Clippings thrown up by a mower's blade disc must be kept from the rubber bellows and the lift above it. The part moves up and down with the cutter. Datum: the underside of a steel plate 84 mm across, on the cutter's axis.

- The plate has four M4 threads on a 74 mm circle and is 3 mm thick.
- Motor screw heads reach 26 mm radius and 3.1 mm down.
- The disc turns below: 10.8 mm down out to 30 mm radius, 14.3 mm down at 90 mm, 16.6 mm down at its 95 mm rim.
- Blade tips turn at 110 mm radius, 24 mm down.
- A fixed fence stands at 116 mm radius behind the cutter.
- With the cutter fully raised, the chassis floor ahead comes down to 1.8 mm below the datum, from 92 to 120 mm radius.
- Wet grass, grit, and scraping clean by hand.
- 30,000 a year.

Wet grass sticks less to PP than to most plastics, and PP bends under a scraper without cracking. The part is moulded, 2.4 mm thick.

It is a dish 224 mm across, so it covers the blade tips by 2 mm and still clears the fence by about 4 mm. A flat plate at the datum's height would strike the chassis floor when raised. From about 68 mm radius the dish therefore slopes down. At 92 mm it is 4.9 mm below the datum, which leaves 3 mm to the floor. It stays more than 7 mm above the disc and its blade bosses.

The edge turns down by another 5 mm, which stiffens the thin rim and throws the grass downward. A 55 mm hole in the middle clears the motor's screw heads. Four holes of 4.5 mm match the plate's threads. With no undercut, it comes straight out of a two-part mould.

CAD program (OpenSCAD, mm):

```openscad
// Shield. z is the height over the lawn at the lowest cut; the datum, the steel plate's underside, lies at PLATE_Z.

$fn = 96;
eps = 0.01;

function polar(r, degrees) = [r * cos(degrees), r * sin(degrees)];

PLATE_Z = 49.8;
SHIELD_T = 2.4;
SHIELD_SCREWS = [for (k = [0:3]) polar(37, 90 * k)];

ARC_STEPS = 12;

function xy(c) = [c[0], c[1]];
function unit(v) = v / norm(v);

// The arc of radius r that rounds corner p between its neighbours a and b.
function arc(a, p, b, r) =
    let (
        u = unit(p - a),
        v = unit(b - p),
        turn = atan2(cross(u, v), u * v),
        side = sign(turn),
        leg = r * tan(abs(turn) / 2),
        centre = p - u * leg + side * r * [-u[1], u[0]],
        heading = atan2(u[1], u[0])
    )
    [for (i = [0:ARC_STEPS])
        let (h = heading + turn * i / ARC_STEPS)
        centre + side * r * [sin(h), -cos(h)]];

// A closed outline through corners [x, y, radius].
function outline(corners) =
    let (n = len(corners))
    [for (k = [0:n - 1])
        let (c = corners[k])
        each len(c) < 3
            ? [xy(c)]
            : arc(xy(corners[(k + n - 1) % n]), xy(c), xy(corners[(k + 1) % n]), c[2])];

// A profile of [r, z] corners revolved about z.
module turned(profile) {
    rotate_extrude($fn = 360)
        polygon(outline(profile));
}

module rod(d, z0, z1, at = [0, 0]) {
    translate([at[0], at[1], min(z0, z1)])
        cylinder(d = d, h = abs(z1 - z0));
}

z = PLATE_Z;
t = SHIELD_T;
top = [[27.5, z], [68, z, 10], [111, 41, 4], [112, 36]];
under = [[109.4, 36], [108.8, 38.8, 1.5], [67.8, z - t, 8], [27.5, z - t]];

difference() {
    turned(concat(top, under));
    for (p = SHIELD_SCREWS)
        rod(4.5, z - t - eps, z + eps, p);
}
```
